A robot's encoders keep their count from a small battery board, and this lid closes the 78 x 98 mm opening in the rear connector plate and carries the board inside it, so that cells can be changed while the sockets stay wired. From the opening's centre, with x along the 78, the plate has M4 threads at (±30, ±55), and the board's holes lie at (±31, ±41) on standoffs with 6 mm long M3 studs; foam between lid and plate is squeezed to 2 mm. Screw heads 9.5 mm across stand at (49, ±59) and an air fitting begins 50 mm out on the other side; the place is dusty and splashed (IP54), and 300 lids are needed a year.

The lid has to seal, carry the board and miss the screw heads beside it. It is a flat S235 plate, laser-cut, tumbled and zinc-plated. At 92 x 122 mm it laps the opening by 7 mm at the sides and 12 mm at the ends, where the screws sit. The corners are rounded by 12, which leaves 1.3 mm to the neighbouring heads; a square corner would land on them.

Thickness follows the standoffs: 6 mm takes the whole 6 mm stud in a through thread, and nothing stands out in front. The 4.5 mm screw holes are smaller than the plate is thick, so they are drilled rather than burnt, in the same set-up as the M3 threads.

The model, in build123d:

```python
"""Battery lid."""

import math
from collections import namedtuple
from build123d import *

UP, DOWN, NEAR, FAR, FRONT, BACK = (0, 0, 1), (0, 0, -1), (0, -1, 0), (0, 1, 0), (1, 0, 0), (-1, 0, 0)
ORIGIN = (0, 0)
STOCK = 4
LEAD_IN, EDGE_BREAK = 0.8, 0.4
DRILL_POINT, JIG_POINT = 140, 118  # slanted holes are drilled through a jig
PITCH = {3: 0.5, 4: 0.7, 5: 0.8, 6: 1, 8: 1.25, 10: 1.5, 12: 1.75, 16: 2}
CLEAR = {3: 3.4, 4: 4.5, 5: 5.5, 6: 6.6, 8: 9, 10: 11, 12: 13.5, 16: 17.5, 20: 22}
Seat = namedtuple("Seat", "at out d height island fit", defaults=(0, False))  # round cut with its floor at "at"; a fit has a lead-in
Flat = namedtuple("Flat", "at out size")  # milled face at "at"; size: the room that the cutter clears, along x, y and z
Holes = namedtuple("Holes", "spots out d depth thread sink reamed pitch broken", defaults=(0, None, False, 0, False))  # sink: (diameter, depth) of a counterbore; broken: the mouth's edge
Mouth = namedtuple("Mouth", "at out d")  # chamfer round a counterbore in a cast face


def tapped_through(spots, out, d, wall):
    return Holes(spots, out, d, wall + 0.5, wall + 0.5, pitch=PITCH[d])


def core_size(holes):
    return round((holes.d - holes.pitch) * 10 + 0.01) / 10 if holes.thread else holes.d


def facing(point, out):
    """A place whose z points along out."""
    return Location(Plane(point, x_dir=FRONT if out[0] == 0 else UP if out[2] == 0 else FAR, z_dir=out))


def outline(*corners):
    """A polygon as a face; a third number rounds that corner."""
    if sum(a[0] * b[1] - a[1] * b[0] for a, b in zip(corners, corners[1:] + corners[:1])) < 0:
        corners = corners[::-1]
    points, bends = [Vector(*c[:2]) for c in corners], []
    for k, (corner, p) in enumerate(zip(corners, points)):
        u, v = (points[k - 1] - p).normalized(), (points[(k + 1) % len(points)] - p).normalized()
        r, half = corner[2] if len(corner) > 2 else 0, math.acos(max(u.dot(v), -1)) / 2
        bends.append([p + u * (r / math.tan(half)), p + (u + v).normalized() * (r / math.sin(half) - r), p + v * (r / math.tan(half))] if r else [p])
    edges = []
    for bend, after in zip(bends, bends[1:] + bends[:1]):
        edges += [Edge.make_three_point_arc(*bend)] if len(bend) > 1 else []
        edges.append(Edge.make_line(bend[-1], after[0]))
    return Face(Wire(edges))


def turned(*profile):
    """A solid of revolution about z from (radius, z) corners."""
    return Solid.revolve(Plane.XZ * outline(*profile), 360, Axis.Z)


def rounded_box(centre, width, height, radius):
    with BuildSketch() as sketch:
        with Locations(centre):
            RectangleRounded(width, height, radius)
    return sketch.sketch


def faces_by_edge(part):
    sides = {}
    for face in part.faces():
        for edge in face.edges():
            sides.setdefault(edge, []).append(face)
    return sides


def is_hollow(edge, faces):
    a, b = (face.normal_at(edge @ 0.5) for face in faces)
    return a.dot(b) < 0.96 and faces[0].distance_to(edge @ 0.5 + (b - a * a.dot(b)).normalized() * 0.2) < 0.1


def cutters(features):
    """The room that a list of machined features takes out of a piece."""
    rooms = []
    for f in features:
        if isinstance(f, Flat):
            rooms.append(Pos(*(a + o * s / 2 for a, o, s in zip(f.at, f.out, f.size))) * Solid.make_box(*f.size, Plane([-s / 2 for s in f.size])))
        elif isinstance(f, Seat):
            r, r0, h = f.d / 2, f.island / 2, f.height
            mouth = [(r, h - LEAD_IN), (r + LEAD_IN, h)] if f.fit and not r0 else [(r, h)]
            crown = [(r0 - LEAD_IN, h), (r0, h - LEAD_IN)] if f.fit and r0 else [(r0, h)]
            rooms.append(facing(f.at, f.out) * turned((r0, 0), (r, 0), *mouth, *crown))
        elif isinstance(f, Mouth):
            rooms.append(facing(f.at, f.out) * turned((0, -2 * LEAD_IN), (f.d / 2 - LEAD_IN, -2 * LEAD_IN), (f.d / 2 + 2 * LEAD_IN, LEAD_IN), (0, LEAD_IN)))
        else:
            r = core_size(f) / 2
            top, (sink_d, sink) = STOCK / 2, f.sink or (f.d, 0)
            steps = [(sink_d / 2, top), (sink_d / 2, -sink), (f.d / 2, -sink)] if sink else [(f.d / 2, top)]
            if f.broken:
                steps = [(f.d / 2 + EDGE_BREAK + top, top), (f.d / 2, -EDGE_BREAK)]
            steps += [(f.d / 2, -f.thread), (r, -f.thread)] if 0 < f.thread < f.depth else []
            r = f.d / 2 if f.thread >= f.depth else r
            point = DRILL_POINT if max(map(abs, f.out)) > 0.9999 else JIG_POINT
            hole = turned((0, top), *steps, (r, -f.depth), (0, -f.depth - r / math.tan(math.radians(point / 2))))
            rooms += [facing(spot, f.out) * hole for spot in f.spots]
    return rooms


def rim_wires(part, rim):
    """The outline of a rim's face, then those of its openings."""
    level = [face for face in part.faces().filter_by(GeomType.PLANE) if face.normal_at().dot(Vector(rim.out)) > 0.9999 and abs((face.center() - rim.at).dot(Vector(rim.out))) < 0.01]
    face = min(level, key=lambda face: face.distance_to(rim.at))
    return [face.outer_wire(), *sorted(face.inner_wires(), key=lambda wire: -wire.length)[:rim.openings]]


def rim_edges(part, rims):
    """The square outside edges of these rims."""
    sides, edges = faces_by_edge(part), []
    for edge in dict.fromkeys(edge for rim in rims for wire in rim_wires(part, rim) for edge in wire.edges()):
        a, b = (face.normal_at(edge @ 0.5) for face in sides[edge])
        if a.dot(b) < 0.96 and not is_hollow(edge, sides[edge]):
            edges.append(edge)
    return edges


Sheet = namedtuple("Sheet", "thickness face holes drilled flange span rims", defaults=((), (), None, None, ()))
LIGHT = 4
BRACKET = 6
BEND_R = {LIGHT: 5, BRACKET: 8}


def pierced(face, holes):
    with BuildSketch() as sketch:
        add(face)
        for x, y, d in holes:
            with Locations((x, y)):
                Circle(d / 2, mode=Mode.SUBTRACT)
    return sketch.sketch


PLATE = 6
BOARD_HOLES = [(x, y) for x in (-31, 31) for y in (-41, 41)]
LID = (92, 122, 12)
LID_SCREWS = [(x, y) for x in (-30, 30) for y in (-55, 55)]
STANDOFF_HOLES = tapped_through([(x, y, 0) for x, y in BOARD_HOLES], DOWN, 3, PLATE)
LID_OUTLINE = Sheet(PLATE, rounded_box(ORIGIN, *LID), [(x, y, CLEAR[4]) for x, y in LID_SCREWS])
LID_SHEET = Sheet(PLATE, LID_OUTLINE.face, [], [Holes([(x, y, PLATE) for x, y in LID_SCREWS], UP, CLEAR[4], PLATE + 1), STANDOFF_HOLES])
spec = LID_SHEET

t = spec.thickness
with BuildPart() as piece:
    extrude(pierced(spec.face, spec.holes), amount=t, dir=UP)
    if spec.flange:
        (y0, y1), outer = spec.span, BEND_R[t] + t
        with BuildSketch(Plane.YZ):
            with Locations((y0, 0)):
                Rectangle(y1 - y0, t, align=Align.MIN)
        revolve(axis=Axis((0, 0, outer), NEAR), revolution_arc=90)
        extrude(Plane((outer, 0, outer), x_dir=UP, z_dir=BACK) * spec.flange, amount=t, dir=BACK)
    if spec.rims:
        chamfer(rim_edges(piece.part, spec.rims), EDGE_BREAK)
    if spec.drilled:
        add(cutters(spec.drilled), mode=Mode.SUBTRACT)

result = piece.part
```
